In the head of a cat laser toy, a glass mirror of 40 x 24 x 1 mm tilts by hand between 27 and 38° from level and must stay where it is put; this part carries it, 60,000 a year. Measured in mm from the middle of the tilt axis, along x, the left socket has a 3.7 bore from x = -22.1 with two friction ribs ending at x = -21.8, 2.7 to 6 from the axis, and the right socket, also 3.7, starts at x = 26.2 and backs a coil spring of 5.5 outside and 4.5 inside diameter, 7.6 long when free, that gives 5.4 N when pressed to 4.4. The owner moves it with a fingertip through an arc slot, 3.8 wide at radius 29.5, in the right cheek, whose skin is near x = 31; with the mirror at 32.5°, the slot's middle lies 17° past plumb, on the side that the mirror faces.

The spring pushes the carrier's left side onto the ribs: 5.4 N x 0.3 x about 4.4 mm holds roughly 7 N mm, so the tilt needs no lock. At the slot's radius that is about 0.25 N for the fingertip.

One ABS moulding does it all. A frame, 43.6 x 27.6 mm and 3.2 thick, has a pocket on its underside with 0.2 mm round the glass, which is taped in. The frame's sides end at x = ±21.8, flush with the ribs.

Both trunnions are 3.5 mm. The left is 4.3 mm long. The right is 8.4, longer than the free spring, so it finds its socket before the spring has to be pressed.

A 2.5 mm thick lever hangs beside the mirror, 7 mm wide at its root, and ends in a 3.2 mm pin that reaches x = 32, about 1 mm proud of the cheek. The tool parts through the trunnions, so they need no slides.

The model, in build123d:

```python
"""Mirror carrier. It turns about X; the mirror lies on its underside, and the lever hangs beside it."""

import math
from build123d import *

FINE_DRAFT = 0.6  # degrees, on the lever's inner and outer faces
LEAD_IN = 0.3
MIRROR_MIDDLE = 32.5
MIRROR_WIDTH = 40
MIRROR_HEIGHT = 24
CARRIER_T, TRUNNION_D, TRUNNION_SEAT, CHEEK_D = 1.6, 3.5, 4, 6
CARRIER_HALF = MIRROR_WIDTH / 2 + 0.2 + CARRIER_T
FRICTION_RELIEF = 0.3
THUMB_R = 29.5
THUMB_ANGLE = 17
THUMB_D = 3.2
THUMB_END_X = 32
LEVER_T, LEVER_ROOT = 2.5, 7
CELL_SPRING_FITTED = 4.4


def slope(degrees):
    return math.tan(math.radians(degrees))


X = Vector(1, 0, 0)
Z = Vector(0, 0, 1)
ON_BASE = (Align.CENTER, Align.CENTER, Align.MIN)


def post(at, way, d, length, draft=0, mode=Mode.ADD):
    """A round post or hole of diameter d at its start; it narrows by the draft, or widens if that is negative."""
    with Locations(Plane(at, z_dir=way)):
        if draft:
            Cone(d / 2, d / 2 - length * slope(draft), length, align=ON_BASE, mode=mode)
        else:
            Cylinder(d / 2, length, align=ON_BASE, mode=mode)


def peg(at, way, d, length):
    post(at, way, d, length - LEAD_IN)
    post(Vector(at) + way * (length - LEAD_IN), way, d, LEAD_IN, 45)


THUMB_AT = (-Z * THUMB_R).rotate(Axis.X, THUMB_ANGLE - MIRROR_MIDDLE)  # on the carrier


def lever_x(z):
    """The inner face of the carrier's lever, which leans outward for its draft."""
    return MIRROR_WIDTH / 2 + 0.3 - z * slope(FINE_DRAFT)


with BuildPart() as carrier:
    with BuildSketch():
        RectangleRounded(2 * CARRIER_HALF, MIRROR_HEIGHT + 0.4 + 2 * CARRIER_T, 2.5)
    extrude(amount=CARRIER_T, both=True)
    with BuildSketch():
        RectangleRounded(MIRROR_WIDTH + 0.4, MIRROR_HEIGHT + 0.4, 0.5)
    extrude(amount=-CARRIER_T, mode=Mode.SUBTRACT)
    for side, gap in ((-1, FRICTION_RELIEF), (1, CELL_SPRING_FITTED)):  # the right trunnion is longer than the free spring, and finds its socket first
        post(X * side * CARRIER_HALF, -X * side, CHEEK_D, CARRIER_T - 0.2)
        peg(X * side * CARRIER_HALF, X * side, TRUNNION_D, gap + TRUNNION_SEAT)
    for z, width in ((CARRIER_T, LEVER_ROOT - 0.1), (0, LEVER_ROOT), (THUMB_AT.Z, THUMB_D + 0.4)):
        with BuildSketch(Plane.XY.offset(z)):
            with Locations((lever_x(z), THUMB_AT.Y)):
                Rectangle(LEVER_T, width, align=(Align.MIN, Align.CENTER))
    loft(ruled=True)
    start = lever_x(THUMB_AT.Z) + 0.1
    post(THUMB_AT + X * start, X, THUMB_D, THUMB_END_X - start)
    fillet(carrier.faces().sort_by(Axis.X)[-1].edges(), THUMB_D / 4)

result = carrier.part
```
